A long hollow shaft carries a motor's torque through a robot's forearm to a mitre gear at the wrist: 25 N m at peak, 3,000 rpm.

Lengths count from the point where the mitre gears' axes meet. The gear has a 25 mm bore, sits from 32 to 46.5 and is pressed on over an 8 × 5 key. After a 0.5 mm shim, two 6005 bearings follow, at 47 to 59 and 79 to 91, with a 20 mm spacer between them. Oil seals run on the shaft at 93 to 100 and 175 to 179. Gear and bearings need holding endwise. A pulley with the same bore and key sits from 1,326 to 1,352. Needle bearings run directly on the shaft at 494 to 510 and 1,305 to 1,321.

Inside turns a separate 12 mm shaft. It has a needle bearing, 16 mm outside and 14 mm long, at each end, and plastic steady bushes of 14.8 mm between. Its thrust washers bear on our end faces, at 28 and 1,356.

It runs dry of oil for most of its length. 100 a year.

Needles and seals run on the outside, so it must be hard and ground. Hollow shaft is sold that way, in 25 mm with a 4.8 mm wall. It is sawn slightly long, and its ends, where the thrust washers run, are faced to 1,328 mm. Shaft that is ground as it feeds through can carry a faint spiral, which pumps oil past a seal, so the two seal tracks are lightly plunge-ground. That leaves only the details to cut. The 15.4 mm bore clears the steady bushes by 0.3 mm all round.

The gear's bore has to make the press fit. Such shaft is sold to h6, 25.000 mm at most, which the needles need; the usual H6 bore is never smaller than that, and would leave up to 0.026 mm of play. The gear's designer is therefore asked for a bore ground to R6, 24.963 to 24.976 mm, which is 0.011 to 0.037 mm tight on this shaft. The same gear sits on three more shafts in the wrist, whose designers are asked for h6 seats to match. The press also squeezes the tube, and closes the needle seat under the gear by about 0.006 to 0.02 mm, so that seat is reamed 0.013 mm larger than the one at the other end.

Whirl is the real limit. The longest free span, between needle bearings, is 811 mm. The bare tube would whirl near 5,400 rpm; with the inner shaft's mass and stiffness it is about 4,700, against 3,000 in use.

Each end is bored to 16 mm for its needle bearing. That leaves 1.4 mm under the low 8 × 5 key's seat, 3.1 mm deep, so a standard deeper key is out. Two circlip grooves, at 30.7 and 91 mm, hold gear and bearings between them. A slight cone, 2 mm long, at each end leads bearings and pulley on.

The model, in FreeCAD:

```python
"""A6 drive tube."""

import math
import FreeCAD as App
import Part
from FreeCAD import Vector

FOREARM_LENGTH = 1390
KEY_8 = (8, 5, 3.1)
CLIP_25 = (25, 23.9, 31, 1.2, 1.3)
SHAFT_LEAD = (0.5, 2)  # cone at the ends of the long shafts
A6_BELT_X = -182
CROSS_X = -220
LARGE_MITRE = (2.5, 30, 12, 32, 46.5, 17, (20, 0))
QUILL_START = 28
NEEDLE_W = 14
SLEEVE_BEARINGS = (47, 79)
PULLEY_W = 26
APEX_X = FOREARM_LENGTH + CROSS_X
A6_TUBE_END = APEX_X - A6_BELT_X + 4
# Nominal size: the front seat is reamed 0.013 larger, because the gear's press fit closes it
NEEDLE_SEATS = [(QUILL_START, 1, 16, NEEDLE_W), (A6_TUBE_END, -1, 16, NEEDLE_W)]
QUILL_CLIPS = (LARGE_MITRE[3] - CLIP_25[4], SLEEVE_BEARINGS[1] + 12)
GEAR_KEY = (KEY_8, 12.5, 39.5, 20)
A6_TUBE_KEY = (KEY_8, 12.5, APEX_X - A6_BELT_X - PULLEY_W / 2, 20)


def turned(profile):
    """Revolves a closed profile of (r, z) points about the z axis."""
    points = [Vector(r, 0, z) for r, z in profile]
    face = Part.Face(Part.makePolygon(points + points[:1]))
    return face.revolve(Vector(0, 0, 0), Vector(0, 0, 1), 360)


def reamed_seat(end, way, d, depth, inner):
    """The (r, z) points of a reamed seat, from the tube's end inwards to its bore."""
    r, core = d / 2, (d - 0.5) / 2
    drill_depth = depth + 1
    point = (core - inner) / math.tan(math.radians(59))
    return [
        (r, end),
        (r, end + way * depth),
        (core, end + way * depth),
        (core, end + way * drill_depth),
        (inner, end + way * (drill_depth + point)),
    ]


def keyseat(key, shaft_r, middle, length):
    """The pocket for a key, on the +y side of a shaft along z."""
    r, y = key[0] / 2, shaft_r - key[2]
    low, high = middle - length / 2 + r, middle + length / 2 - r
    outline = Part.Wire([
        Part.LineSegment(Vector(r, y, low), Vector(r, y, high)).toShape(),
        Part.Arc(Vector(r, y, high), Vector(0, y, high + r), Vector(-r, y, high)).toShape(),
        Part.LineSegment(Vector(-r, y, high), Vector(-r, y, low)).toShape(),
        Part.Arc(Vector(-r, y, low), Vector(0, y, low - r), Vector(r, y, low)).toShape(),
    ])
    return Part.Face(outline).extrude(Vector(0, key[1], 0))


def clip_grooves(clip, shaft_r, *starts):
    """The (r, z) points of the grooves along the outside of a shaft."""
    points = []
    for z in starts:
        points += [(shaft_r, z), (clip[1] / 2, z), (clip[1] / 2, z + clip[4]), (shaft_r, z + clip[4])]
    return points


def long_shaft(inner, outer, start, end):
    fall, length = SHAFT_LEAD
    front, back = [reamed_seat(*seat, inner) for seat in NEEDLE_SEATS]
    outside = [(outer - fall, start), (outer, start + length)]
    outside += clip_grooves(CLIP_25, outer, *QUILL_CLIPS)
    outside += [(outer, end - length), (outer - fall, end)]
    return outside + back + front[::-1]


tube = turned(long_shaft(7.7, 12.5, QUILL_START, A6_TUBE_END))
tube = tube.cut(keyseat(*GEAR_KEY))
tube = tube.cut(keyseat(*A6_TUBE_KEY))

result = tube
Part.show(result)
```
